The pinion that links a gripper's two jaws needs a bearing point at the middle of the body. Heights count from the roof of the jaw slot.
- Pinion: runs on a bronze bush, 5 mm bore, 5 ± 0.25 long; its upper face lies 0.45 below the roof.
- Both racks push the pinion the same way along the jaw travel, 161 N together, reversing, 2.95 below the roof.
- Jaws slide 0.3 below the roof, so only the pinion's bearing may hang lower, and no further than 7.3.
- Above the roof, the air cylinder's bore begins at 4.7.
- The body is 57 wide across the travel. A switch flag passes 5.6 from the centre, measured along the travel.
- The position must not shift under load.
- 1,000 a year, greased for life.

A pin pressed into so thin a plate would have only 3 mm of grip against a reversing load. Plate and post are therefore milled in one piece from tempered 42CrMo4. The post is 4.97 mm across; 161 N x 2.8 mm bends it with 37 MPa at its root.

The plate is 3 mm thick and sinks into a pocket in the roof, which leaves 1.7 mm below the cylinder. The screws' grip holds it still; its 53 x 10 mm outline is 0.03 under the pocket, so the flats stop any slip. Corners cut 3.5 x 45 degrees clear the pocket's round ones. At 10 mm wide it stays clear of the flag.

Two M3 screws, 44.6 mm apart, are countersunk so that the jaws pass beneath.

A 9 mm collar, 0.15 high, and a groove for an E-clip leave the pinion 0.3 mm of float, enough for the longest bush. The post ends at 7.1.

The model, in FreeCAD:

```python
"""Centre plate. Plate and pinion post in one piece; the plate's underside lies on z = 0."""

import FreeCAD as App
import Part
from FreeCAD import Vector


class Bore:
    """A plain hole with a 90 degree chamfer, mouth across."""

    def __init__(self, d, depth, mouth):
        self.d = d
        self.depth = depth
        self.mouth = mouth


DOWN = Vector(0, 0, -1)
SNUG = 0.03
EDGE = 0.3
M3_WAY = 3.4
GUIDE_OUTER = 22.3
BORE_D = 16
PLATE_LENGTH, PLATE_WIDTH, PLATE_THICK, POCKET_R = 53, 10, 3, 3.5  # a closed pocket locates the plate both ways
PLATE_CORNER = POCKET_R  # the chamfers clear the pocket's round corners, so the plate bears on its flats only
PLATE_SINK = Bore(M3_WAY, PLATE_THICK, 6.72)
PLATE_SCREWS = [Vector(i * GUIDE_OUTER, 0, 0) for i in (-1, 1)]
PINION_WIDTH, PINION_AIR, END_FLOAT = 5, 0.45, 0.3  # as wide as its bush, which is pressed in flush; the float takes the widest ISO 3547 bush
POST_D, POST_LENGTH, THRUST_D = 5, 7.1, 9
CLIP_AT, CLIP_ROOT, CLIP_WIDTH = PINION_AIR + PINION_WIDTH, 3.2, 0.65  # groove to DIN 6799


def drill(piece, bore, way, *points):
    """Plain holes in a face that looks the given way."""
    inward = way * -1
    for point in points:
        piece = piece.cut(Part.makeCylinder(bore.d / 2, bore.depth, point, inward))
        piece = piece.cut(Part.makeCone(bore.mouth / 2, bore.d / 2, (bore.mouth - bore.d) / 2, point, inward))
    return piece


def groove(piece, root_d, start, width):
    """Cuts a square groove round a turned piece."""
    base = Vector(0, 0, start)
    ring = Part.makeCylinder(BORE_D, width, base).cut(Part.makeCylinder(root_d / 2, width, base))
    return piece.cut(ring)


def rim(piece, end):
    """The outer edge of a piece's lowest (0) or highest (-1) face."""
    return sorted(piece.Faces, key=lambda f: f.CenterOfMass.z)[end].OuterWire.Edges


x, y = (PLATE_LENGTH - SNUG) / 2, (PLATE_WIDTH - SNUG) / 2
c = PLATE_CORNER
outline = Part.makePolygon([
    Vector(x, -y + c, 0),
    Vector(x, y - c, 0),
    Vector(x - c, y, 0),
    Vector(-x + c, y, 0),
    Vector(-x, y - c, 0),
    Vector(-x, -y + c, 0),
    Vector(-x + c, -y, 0),
    Vector(x - c, -y, 0),
    Vector(x, -y + c, 0),
])
plate = Part.Face(outline).extrude(Vector(0, 0, PLATE_THICK))
plate = plate.makeChamfer(EDGE, rim(plate, -1))
thrust = Part.makeCylinder(THRUST_D / 2, PINION_AIR - END_FLOAT, Vector(0, 0, 0), DOWN)
post = Part.makeCylinder((POST_D - SNUG) / 2, POST_LENGTH, Vector(0, 0, 0), DOWN)
plate = plate.fuse(thrust).fuse(post).removeSplitter()
plate = plate.makeChamfer(EDGE, rim(plate, 0))
plate = groove(plate, CLIP_ROOT, -CLIP_AT - CLIP_WIDTH, CLIP_WIDTH)
plate = drill(plate, PLATE_SINK, DOWN, *PLATE_SCREWS)

result = plate
Part.show(result)
```
